This part closes the front of a battery tug's chassis and passes its push to a row of luggage trolleys. Heights are from the floor, widths from the centre line. It fits between side plates 706 mm apart, ahead of a deck whose top is at 410. Two wheel cradles bolt to its front with M8 at heights 223 and 279, each movable to 185, 215, 245, 275 or 305 from the centre. The hood's hinge takes M5 screws at 0, ±130 and ±260, height 392.5, and an M10 eye for the row's strap sits in the middle at 230. Each cradle is pushed back with 600 N, 111 to 141 above the floor, and carries 25 kg 95 mm ahead of the plate; the strap pulls with up to 1,200 N. The drive tyres run 14 mm behind it. Outdoor use; 1,000 a year.

Users will move the cradles to suit their trolleys, so the cradles' bolts must work from the front with one spanner. Nuts would have to be held in the gap between plate and tyres. I therefore tap the plate itself: 20 threads M8, five M5 and one M10.

That sets the thickness. In 12 mm of S235 an M8 has 1.5 diameters of thread and the M10 has 1.2. The blank is laser-cut, flat, and welded into the chassis.

Behind the cradles the plate reaches down to 140 mm. The lowest push, at 111, then acts only 29 mm below the edge: 600 × 0.029 = 17 N m, plus 23 N m from the weight. An upper bolt feels about 220 N. With the edge at 200 the push alone would give 53 N m.

In the middle nothing bolts on below 230, so there the lower edge steps up to 200.

CAD program (OpenSCAD, mm):

```openscad
// Front plate, drawn flat: x from the centre line, y up from the floor, z back from the front face.

$fn = 96;

PLATE = 6;
HEAVY = 12;
HALF = 359;
DECK_Z = 410;
INNER = HALF - PLATE;
FRONT_LOW_Z = 140;
FRONT_MID_Z = 200;
FRONT_MID_HALF = 110;
FRONT_R = 20;
CRADLE_STATIONS = [for (k = [0:4]) 185 + 30 * k];
CRADLE_HOLES = [for (k = [0:3]) 195 + 28 * k];  // heights of the four holes in a cradle; the plate is tapped at the second and fourth
CRADLE_BOLT_Z = [CRADLE_HOLES[1], CRADLE_HOLES[3]];
EYE_Z = 230;
HINGE_Z = DECK_Z + 1.5;
HINGE_SCREW_X = [-260, -130, 0, 130, 260];
HINGE_SCREW_OFF = 19;
eps = 0.01;

function grid(xs, ys) = [for (x = xs, y = ys) [x, y]];

// Rounds every corner, inner and outer.
module rounded(r) {
    offset(r = r) offset(delta = -r)
        offset(r = -r) offset(delta = r)
            children();
}

module outline() {
    top = DECK_Z + 2 * FRONT_R;  // the rounded top corners are cut off at the deck
    right = [
        [FRONT_MID_HALF, FRONT_MID_Z],
        [FRONT_MID_HALF + FRONT_MID_Z - FRONT_LOW_Z, FRONT_LOW_Z],
        [INNER, FRONT_LOW_Z],
        [INNER, top]
    ];
    left = [for (i = [len(right) - 1:-1:0]) [-right[i][0], right[i][1]]];

    intersection() {
        rounded(FRONT_R) polygon(concat(right, left));
        translate([-HALF, 0]) square([2 * HALF, DECK_Z]);
    }
}

module holes(points, diameter, depth) {
    for (p = points)
        translate([p[0], p[1], -eps])
            cylinder(d = diameter, h = depth + 2 * eps);
}

difference() {
    linear_extrude(HEAVY) outline();
    holes(grid([for (side = [-1, 1], x = CRADLE_STATIONS) side * x], CRADLE_BOLT_Z), 8, HEAVY);
    holes(grid(HINGE_SCREW_X, [HINGE_Z - HINGE_SCREW_OFF]), 5, HEAVY);
    holes([[0, EYE_Z]], 10, HEAVY);
}
```
